Power modules giving off 1,000 W sit on this part, which passes their heat to coolant in the body below. We need 1,000 a year. Dimensions in mm from the middle of the joint face, x lengthwise, z up.

- Body, aluminium 6061: outline 162 x 136, corners R4.3; M5 bolts pass at x ±75, y ±62.5. Its pocket is 126.5 x 84, corners R3.75, floor at z −9.55. Headers 7.5 wide lie at y ±38.25, floor at z −15, one fed and one drained at the +x end. The joint is permanent and tight, and locates the part.
- Coolant: water-glycol, 1.5 mPa·s, 4 L/min in y between headers, strained to 0.15; at most 3.5 kPa lost between headers.
- Mean rise from inlet to module face: 7.7 K, of which the coolant's own warming takes 2 K.
- Users tap holes 6 deep above the coolant.
- Module face: at most z 4.5, flat within 0.025 in 25.
- Leak test: 6.9 bar from below.

The heat needs a large wetted area in a shallow pocket, so I skive the fins from the cover's own metal. Aluminium 6063-T6 is soft enough for the blade, conducts about 200 W/mK and can be brazed to the body.

There are 252 fins, 0.23 mm thick with 0.27 mm gaps, 7 mm high and 78 mm long: 0.28 m². The gaps are 1.8 times the strainer's openings and lose about 2.7 kPa. Two field corners are rounded to R8 where coolant enters and leaves.

A 4.5 mm flange and a 2.5 mm pad make a 7 mm wall, so a 6 mm hole leaves 1 mm. The pad, 126.4 x 83.9 mm, locates the cover with 0.05 mm a side. The tips end 0.05 mm above the pocket floor; brazed there, they tie the cover down against 0.69 × 126.5 × 84 = 7.3 kN.

The wall costs 3.6 K and the film about 2.0 K. With the coolant's 2 K that is about 7.6 K, just within the target. Coarser fins, 180 of them, 0.35 mm thick with 0.35 mm gaps and 5 mm high, would cost 2.7 K in the film and make 8.3 K, 0.6 K over the target; a wall thin enough to make up for that, about 6 mm, would leave nothing under the holes. The fins' 7 mm fit above the pocket floor because the flange takes up most of the wall, which puts the module face at z 4.5, the most allowed. The module face is milled after brazing.

CAD program (build123d, mm):

```python
"""Finned cover. Origin: the middle of the joint face. The module sits on top; the fins hang below."""

from build123d import *

LENGTH = 162
WIDTH = 136
CORNER_R = 4.3
FLANGE = 4.5  # the module face at its highest, to make room for the fins
EDGE_CHAMFER = 0.5
SEAM_CHAMFER = 0.3
HOLE_D = 5.5
HOLE_PITCH_X, HOLE_PITCH_Y = 150, 125
PORT_PITCH = 76.5
FIN_T, FIN_PITCH, FIN_H, FIN_L = 0.23, 0.5, 7, 78
FIN_COUNT = 252
FIELD_L = (FIN_COUNT - 1) * FIN_PITCH + FIN_T
ENTRY_R = 8  # the field's two corners at the ports lead the flow into the headers
HEADER_W = 7.5
POCKET_L, POCKET_W, POCKET_R = 126.5, PORT_PITCH + HEADER_W, HEADER_W / 2
WALL = 7
PAD_PLAY = 0.05  # a side; the braze fills it
PAD_L, PAD_W, PAD_H = POCKET_L - 2 * PAD_PLAY, POCKET_W - 2 * PAD_PLAY, WALL - FLANGE


def plate_outline():
    with BuildSketch() as outline:
        RectangleRounded(LENGTH, WIDTH, CORNER_R)
        with GridLocations(HOLE_PITCH_X, HOLE_PITCH_Y, 2, 2):
            Circle(HOLE_D / 2, mode=Mode.SUBTRACT)
    return outline.sketch


with BuildPart() as cover:
    extrude(plate_outline(), FLANGE)
    chamfer(cover.edges().group_by(Axis.Z)[-1], EDGE_CHAMFER)
    chamfer(cover.edges().group_by(Axis.Z)[0], SEAM_CHAMFER)
    # Pad, and the fins skived from it
    with BuildSketch():
        RectangleRounded(PAD_L, PAD_W, POCKET_R)
    extrude(amount=-PAD_H)
    with BuildSketch(Plane.XY.offset(-PAD_H)) as field:
        Rectangle(FIELD_L, FIN_L)
        fillet(field.vertices().group_by(Axis.X)[-1], ENTRY_R)
        with GridLocations(FIN_PITCH, 0, FIN_COUNT - 1, 1):
            Rectangle(FIN_PITCH - FIN_T, PAD_W, mode=Mode.SUBTRACT)
    extrude(amount=-FIN_H)

result = cover.part
```
